- What it does: ties the two side cheeks of a robot's hip together, so that they turn as one.
- Datum: hip axis at the hip's middle; x away from the foot, y along the body, z across.
- Cheeks: inner faces at z = ±41. Each has a 9 mm hole for an M8 x 20 screw at (-35, -41), through 8 mm of plate.
- Link pins: 12 mm, pressed through each cheek at (-58, -41) and 8 mm further in.
- A cylinder mount rocks about the hip axis between the cheeks and sweeps a radius of 39.8 mm.
- Load: up to 140 N m enters one cheek from a belt, and half has to reach the other, in both directions.
- Dry indoor use.
- One in each of two hips, four a year.

Half the torque, 70 N m, passes from cheek to cheek. At each end it is held between pin and screw, 23 mm apart, which makes about 3,000 N at each. On the pin's 8 mm of seat, less the lead-in, that is about 34 MPa, so 7075 has plenty in hand. The screw stands in a 9 mm hole, so its 3,000 N has to pass by friction between cheek and block. At a friction of 0.15 that takes about 20 kN of clamping. A class 8.8 screw gives about 17 kN and would let the cheek slip, so the screws must be class 12.9, tightened to 40 N m with the faces free of oil: about 25 kN, which holds 3,750 N.

The block is 42 x 18 x 82 mm, milled all over. Its 82 mm length sets the distance between the cheeks. It reaches from x = -26 to -68, and its nearest corner is 41.2 mm from the hip axis, so the rocking mount passes with 1.4 mm to spare.

The 12 mm seat is reamed right through in one pass. Both pins are then in line, which two blind holes from opposite ends wouldn't ensure. That leaves 3 mm of wall each side of the pin. The M8 threads are 15 mm deep for 12 mm of screw.

CAD program (CadQuery, mm):

```python
"""Hip bridge. Its y = 0 is the line of the pins and screws, which lies at y = -41 from the hip axis."""

import cadquery as cq

LEAD_IN = 0.5
PITCH = {3: 0.5, 4: 0.7, 5: 0.8, 6: 1, 8: 1.25, 10: 1.5, 14: 2, 25: 1.5}
HIP_DROP = 58
CHEEK_IN = 41
BRIDGE_X, BRIDGE_L, BRIDGE_W, BRIDGE_SCREW_X, BRIDGE_THREAD = -47, 42, 18, -35, 15
SEAT_D = 12


def tap_drill(d):
    return round(d - PITCH[d] + 0.01, 1)


def drill_depth(d, thread):
    """Full-diameter depth of the drilling under a blind thread."""
    return round(thread + 3 * PITCH[d])


def tapped_hole(d, thread, origin):
    """The cutter for a tapped hole with its drill point, down from the origin."""
    drill, depth = tap_drill(d), drill_depth(d, thread)
    return (
        cq.Workplane("XZ", origin=origin)
        .polyline([
            (0, 0),
            (d / 2, 0),
            (d / 2, -thread),
            (drill / 2, -thread),
            (drill / 2, -depth),
            (0, -depth - 0.3 * drill),
        ])
        .close()
        .revolve(360, (0, 0), (0, 1))
    )


screw_hole = tapped_hole(8, BRIDGE_THREAD, (BRIDGE_SCREW_X, 0, CHEEK_IN))

bridge = (
    cq.Workplane("XY")
    .box(BRIDGE_L, BRIDGE_W, 2 * CHEEK_IN)
    .translate((BRIDGE_X, 0, 0))
    .faces(">Z").workplane(origin=(-HIP_DROP, 0, 0))
    .hole(SEAT_D, CHEEK_IN)
    .faces("<Z").workplane(origin=(-HIP_DROP, 0, 0))
    .hole(SEAT_D, CHEEK_IN)
    .faces("<Z or >Z").edges("%CIRCLE")
    .chamfer(LEAD_IN)
    .cut(screw_hole)
    .cut(screw_hole.mirror("XY", (0, 0, 0)))
)

result = bridge
```
